A 60 N pull on a heater's mains cord must never reach its terminals. The cord is round, 7 mm, rubber-sheathed, and runs through a hollow plastic leg in room air. There it crosses a fixed rib, 1.5 mm wide, midway between two bosses of 7 mm diameter at 18 mm pitch. The boss faces stand 4 mm proud of the rib's crest and take 3.5 by 13 mm tapping screws. The part wanted here presses the cord against the rib. 60,000 a year are fitted by hand.

The clamp must go on squeezing as the rubber settles, so it should never rest on the bosses. I let it ride on the cord: tightened to 4.5 mm between clamp and rib, it still has 0.5 mm to go before it meets them.

Squeezing alone relies on friction. Two ridges, 1.2 mm high and 7 mm apart, press on either side of the rib and put a kink in the cord. Their sides slope by 20°, which spares the sheath and lets the part leave the mould.

The body is a plain bar with round ends, 27 by 10 by 4 mm, with 4.5 mm holes that pass the screws freely. It is injection moulded in PBT-GF30 V0, which is stiff and insulates if the sheath is ever cut. The 60 N pull is still to be tested.

The part in FreeCAD (millimetres):

```python
"""Cord clamp."""

import math

import FreeCAD as App
import Part
from FreeCAD import Vector

CLEAR_D = 4.5
RIB = 1.5
CORD_D = 7
CLAMP_PITCH = 18
CLAMP_SIZE = (27, 10, 4)
CLAMP_RIDGE = 1.2

length, width, thickness = CLAMP_SIZE
r = width / 2
x = length / 2 - r

outline = Part.Wire([
    Part.LineSegment(Vector(-x, -r, 0), Vector(x, -r, 0)).toShape(),
    Part.Arc(Vector(x, -r, 0), Vector(x + r, 0, 0), Vector(x, r, 0)).toShape(),
    Part.LineSegment(Vector(x, r, 0), Vector(-x, r, 0)).toShape(),
    Part.Arc(Vector(-x, r, 0), Vector(-x - r, 0, 0), Vector(-x, -r, 0)).toShape(),
])
clamp = Part.Face(outline).extrude(Vector(0, 0, -thickness))
for hole_x in (-CLAMP_PITCH / 2, CLAMP_PITCH / 2):
    clamp = clamp.cut(
        Part.makeCylinder(CLEAR_D / 2, thickness + 2, Vector(hole_x, 0, -thickness - 1))
    )

# The wedge narrows along its Y axis, which is then stood up along Z
dx = (CORD_D + 3) / 2
dy = (RIB + 0.5) / 2
inset = CLAMP_RIDGE * math.tan(math.radians(20))
ridges = []
for ridge_y in (-3.5, 3.5):
    ridge = Part.makeWedge(
        -dx, 0, -dy, -dy + inset, -dx + inset,
        dx, CLAMP_RIDGE, dy, dy - inset, dx - inset,
    )
    ridge.Placement = App.Placement(
        Vector(0, ridge_y, 0), App.Rotation(Vector(1, 0, 0), 90)
    )
    ridges.append(ridge)

result = clamp.multiFuse(ridges).removeSplitter()
Part.show(result)
```
